- Drives the wheel that raises a crawler's camera arms, and must hold them with the motor off.
- Wheel: bought, bronze, throated, module 1.5, 30 teeth, for a right-hand single-start worm of 18 mm pitch diameter; centre distance 31.6 mm.
- Datum: the plane through the wheel's axis, square to the worm's axis.
- Bearings: two angular contact, 10 x 22 x 6, from 18 to 24 mm on each side. Both sit in one 22 mm bore, and the worm goes in through it from the motor's end.
- Motor sleeve: 14 mm across, with a slot 4.1 wide; it starts at 25 mm and its slot's floor is at 30. No thrust may reach the motor.
- Load: 20 N·m at the wheel, 35 at most.
- Greased, dry housing.
- 60 a year.

Holding without power comes from the lead angle. One start on 18 mm gives 4.8°, below the 6° friction angle at a coefficient of 0.1.

At 35 N·m the wheel pushes the worm endways with 35 / 0.0226 = 1,550 N. Shoulders of 13.5 mm pass that to the bearings' inner rings. Heat-treated 42CrMo4 carries it and runs well on bronze; journals and thread are turned from bar.

The thread's tip is 21 mm in diameter, so the worm slides through the 22 mm bore. The thread is 20 mm long at its tip. Both ends are chamfered at 45° to below the root, so it runs out blunt instead of in a thin, sharp edge.

The drive end is a milled tang, 4 mm thick. It ends at 29.5 mm, 0.5 short of the slot's floor, and so turns with the sleeve but cannot push on it.

The model, in CadQuery:

```python
"""Lift worm. Right-handed, with a gap on the +x side at z = 0."""

from math import asin, cos, pi, radians, tan
import cadquery as cq

SNUG = 0.01  # interference of a bearing's seat
LEAD_IN = 0.5
WORM_MODULE = 1.5
WORM_D = 18
WORM_SLOPE = asin(WORM_MODULE / WORM_D)
WORM_LEAD = pi * WORM_MODULE / cos(WORM_SLOPE)
WORM_THREAD, WORM_FRONT, WORM_REAR, WORM_SHOULDER = 10, -24, 24, 13.5
WORM_TANG = (9, 4, 5.5)

WORM_ROOT, WORM_TIP = WORM_D / 2 - 1.25 * WORM_MODULE, WORM_D / 2 + WORM_MODULE
WORM_GAP = WORM_LEAD / 2 + 0.15 - 2.5 * WORM_MODULE * tan(radians(20))  # width at the root
WORM_END = WORM_REAR + WORM_TANG[2]
WORM_RUN_OUT = WORM_THREAD + WORM_TIP - WORM_SHOULDER / 2  # both ends are chamfered to below the root, so the thread runs out blunt

seat, shoulder, tang = (10 + SNUG) / 2, WORM_SHOULDER / 2, WORM_TANG[0] / 2

# The half section along z, with its free corners chamfered
worm = (
    cq.Workplane("XZ")
    .polyline([
        (0, WORM_FRONT),
        (seat - LEAD_IN, WORM_FRONT),
        (seat, WORM_FRONT + LEAD_IN),
        (seat, WORM_FRONT + 6),
        (shoulder - 0.4, WORM_FRONT + 6),
        (shoulder, WORM_FRONT + 6.4),
        (shoulder, -WORM_RUN_OUT),
        (WORM_TIP, -WORM_THREAD),
        (WORM_TIP, WORM_THREAD),
        (shoulder, WORM_RUN_OUT),
        (shoulder, WORM_REAR - 6.4),
        (shoulder - 0.4, WORM_REAR - 6),
        (seat, WORM_REAR - 6),
        (seat, WORM_REAR - 0.1),
        (seat - 0.1, WORM_REAR),
        (tang, WORM_REAR),
        (tang, WORM_END - LEAD_IN),
        (tang - LEAD_IN, WORM_END),
        (0, WORM_END),
    ])
    .close()
    .revolve(360, (0, 0, 0), (0, 1, 0))
)

# One turn of the thread's gap
top = WORM_GAP / 2 + (WORM_TIP + 0.3 - WORM_ROOT) * tan(radians(20))
helix = cq.Wire.makeHelix(WORM_LEAD, WORM_LEAD, WORM_D / 2)
turn = (
    cq.Workplane("XZ")
    .polyline([(WORM_ROOT, -WORM_GAP / 2), (WORM_TIP + 0.3, -top), (WORM_TIP + 0.3, top), (WORM_ROOT, WORM_GAP / 2)])
    .close()
    .sweep(cq.Workplane(obj=helix), isFrenet=True)
)
for k in range(-3, 3):
    worm = worm.cut(turn.translate((0, 0, k * WORM_LEAD)))

# Flats of the tang
x = (WORM_TANG[0] + WORM_TANG[1]) / 2
flats = (
    cq.Workplane("XY", origin=(0, 0, WORM_END))
    .pushPoints([(-x, 0), (x, 0)])
    .rect(WORM_TANG[0], 2 * WORM_TANG[0])
    .extrude(0.5 - WORM_TANG[2])
)

result = worm.cut(flats)
```
